This carriage rides inside a slotted profile and carries a rotary unit on top. Heights count from the profile's base, x from the carriage's middle.

- Profile: 21 mm opening, lips from 58.3 to 60 mm; inside it is 49 mm wide, with 2 mm more on the +y side above 47 mm.
- Two runner blocks, 47 mm wide, tops at 51 mm, at x ±57; four M4 each on 30 x 38 mm. They must line up.
- Top face at 79 mm, with two rows of sliding M6 nuts 36 mm apart.
- A belt tensioner at each end: tongue 19 mm wide, up to height 68, from x 75.5, and under it the belt's clamp, 25 mm wide; cheeks 37.4 mm wide from x 90; cap 5 mm thick from x 111.5. It is drawn in by up to 2 mm to tighten the belt. Two M4 screws at y ±5, height 72; two 4 mm pins at y ±6, height 63, reaching x 63.5.
- End buffers at y ±20, height 53, meeting it at x ±121.

Load 3,520 N downward. 50 a year; our standard axes will use the same cross-section in other lengths.

Because other axes share the cross-section, an extrusion die pays even though this unit needs only 50. The section in 6063 gives deck, web, foot and both nut slots at once; it is then sawn, milled and anodised.

The 19 mm web passes the opening with 1 mm to spare each side. It stays whole over 142 mm, so 3,520 N presses on it with 3,520 / (19 × 142) = 1.3 MPa. The foot clears the lips by 0.7 mm, the deck clears the profile by 1 mm.

Both runner seats are milled from below and end at one 2 mm thick edge on the +y side. Pushed against it, the blocks line up.

Pockets 27 mm wide take the tensioners' tongues and the belt clamps under them, and wider ones their cheeks. The 27 mm pockets are milled up to 68.3 mm, 0.3 mm above the tongues' tops: at 68 mm they would end level with them, and a tongue with no play in height can jam as it is drawn in. The foot is 242 mm long to meet the buffers; the deck stops at 219 mm and leaves room for the tensioners' caps. Pin holes are 4.2 mm, so the pins slide.

The part in CadQuery (millimetres):

```python
"""Carriage."""

import cadquery as cq

PITCH = {3: 0.5, 4: 0.7, 5: 0.8, 6: 1, 8: 1.25, 10: 1}  # M10 is a fine thread
CORE = {3: 2.5, 4: 3.3, 5: 4.2, 6: 5, 8: 6.8, 10: 9}
RUN_OUT = 2.5  # pitches of core hole below a blind thread
RAIL_Z = 27
DIE_R = 0.4
RUNNER_SPAN = 114
RUNNER_H = 24
RUNNER_W = 47
RUNNER_HOLES = (30, 38)
RUNNER_TOP = RAIL_Z + RUNNER_H
CARRIAGE_L, DECK_L, DECK_W = 242, 219, 56
DECK_Z, DECK_TOP = 61, 79
DECK_SLOT, DECK_SLOTS = (6.2, 3, 11, 9.2), 36  # for slot 6 M6 nuts
DECK_LINE_Z, DECK_LINE = 67.5, 0.8
WEB_W = 19
FOOT_Z, FOOT_TOP = 48, 57.6
RUNNER_SEAT, RUNNER_SEAT_R = 64, 10.2
REFERENCE_T = 2  # the edge along the +y side of both seats, which lines the runner blocks up
POCKET_X, POCKET_W, POCKET_Z, POCKET_R = 71, 27, 68.3, 4.2  # room for a tensioner's tongue, with 0.3 of play above it
CHEEK_ROOM_X, CHEEK_ROOM_W = 85, 38.4  # and for its cheeks
CAP_T = 5
TENSION_Y, TENSION_Z, TENSION_L = 5, 72, 20
GUIDE_Y = 6
GUIDE_Z = 63
GUIDE_HOLE = 4.2
GUIDE_DEEP = 11
SIDES = (-1, 1)
RUNNER_PATTERN = [(a * RUNNER_SPAN / 2 + b * RUNNER_HOLES[0] / 2, c * RUNNER_HOLES[1] / 2) for a in SIDES for b in SIDES for c in SIDES]
TENSION_THREAD = TENSION_L - CAP_T + 2


def drilled(d, depth):
    """A hole that ends in a 118 degree point, down from the origin."""
    return (
        cq.Workplane("XZ")
        .polyline([(0, 0), (d / 2, 0), (d / 2, -depth), (0, -depth - 0.3 * d)])
        .close()
        .revolve(360, (0, 0), (0, 1))
        .val()
    )


def core_depth(size, depth):
    return round(depth + RUN_OUT * PITCH[size], 1)


def tapped(body, points, size, depth):
    """Cuts a blind thread with its core hole down from each point of the body's workplane."""
    return (
        body.pushPoints(points).hole(size, depth)
        .pushPoints(points).hole(CORE[size], core_depth(size, depth))
    )


def t_slot(opening, lip, width, depth):
    """A T-slot along the carriage whose mouth lies at z = 0 and which runs down."""
    bevel = 0.18 * width
    half = [(width / 2 - bevel, -depth), (width / 2, bevel - depth), (width / 2, -lip), (opening / 2, -lip), (opening / 2, 0)]
    return (
        cq.Workplane("YZ")
        .polyline(half + [(-y, z) for y, z in reversed(half)])
        .close()
        .extrude(CARRIAGE_L / 2, both=True)
    )


def bar(width, z0, z1):
    """A rectangular bar of the carriage's length between two heights."""
    return cq.Workplane(origin=(0, 0, z0)).box(CARRIAGE_L, width, z1 - z0, centered=(True, True, False))


def carriage_profile():
    profile = (
        bar(DECK_W, DECK_Z, DECK_TOP)
        .edges("|X")
        .chamfer(1)
        .union(bar(WEB_W, FOOT_TOP, DECK_Z))
        .union(bar(RUNNER_W + REFERENCE_T, FOOT_Z, FOOT_TOP).translate((0, REFERENCE_T / 2, 0)))
    )
    for side in SIDES:
        profile = profile.cut(t_slot(*DECK_SLOT).translate((0, side * DECK_SLOTS / 2, DECK_TOP)))
    lines = (
        cq.Workplane("YZ")
        .pushPoints([(side * DECK_W / 2, DECK_LINE_Z) for side in SIDES])
        .polygon(4, 2 * DECK_LINE)
        .extrude(CARRIAGE_L / 2, both=True)
    )
    return profile.cut(lines).edges("|X").fillet(DIE_R)


def carriage_pockets(start, width, top):
    return (
        cq.Workplane()
        .pushPoints([(end * CARRIAGE_L / 2, 0) for end in SIDES])
        .rect(CARRIAGE_L - 2 * start, width)
        .extrude(top)
        .edges("|Z")
        .fillet(POCKET_R)
    )


def runner_seats():  # open toward -y; on +y both end at the reference edge
    length = RUNNER_W + RUNNER_SEAT_R + 1
    return (
        cq.Workplane()
        .pushPoints([(end * RUNNER_SPAN / 2, (RUNNER_W - length) / 2) for end in SIDES])
        .rect(RUNNER_SEAT, length)
        .extrude(RUNNER_TOP)
        .edges("|Z")
        .fillet(RUNNER_SEAT_R)
    )


# the foot runs on past the deck to meet the buffers
deck_ends = (
    cq.Workplane(origin=(0, 0, FOOT_TOP))
    .pushPoints([(end * CARRIAGE_L / 2, 0) for end in SIDES])
    .box(CARRIAGE_L - DECK_L, DECK_W, DECK_TOP, centered=(True, True, False))
)

carriage = (
    carriage_profile()
    .cut(deck_ends)
    .cut(carriage_pockets(POCKET_X, POCKET_W, POCKET_Z))
    .cut(carriage_pockets(CHEEK_ROOM_X, CHEEK_ROOM_W, FOOT_TOP))
    .cut(runner_seats())
    .copyWorkplane(cq.Workplane(origin=(0, 0, FOOT_TOP)))
    .pushPoints(RUNNER_PATTERN)
    .hole(4, FOOT_TOP - RUNNER_TOP)
)

guide_hole = drilled(GUIDE_HOLE, GUIDE_DEEP)
for end in SIDES:
    deck_end = cq.Workplane(cq.Plane((end * DECK_L / 2, 0, 0), (0, end, 0), (end, 0, 0)))
    pocket_end = cq.Workplane(cq.Plane((end * POCKET_X, 0, 0), (0, end, 0), (end, 0, 0)))
    carriage = tapped(
        carriage.copyWorkplane(deck_end),
        [(side * TENSION_Y, TENSION_Z) for side in SIDES],
        4,
        TENSION_THREAD,
    )
    carriage = (
        carriage.copyWorkplane(pocket_end)
        .pushPoints([(side * GUIDE_Y, GUIDE_Z) for side in SIDES])
        .cutEach(lambda loc: guide_hole.moved(loc), True)
    )

result = carriage
```
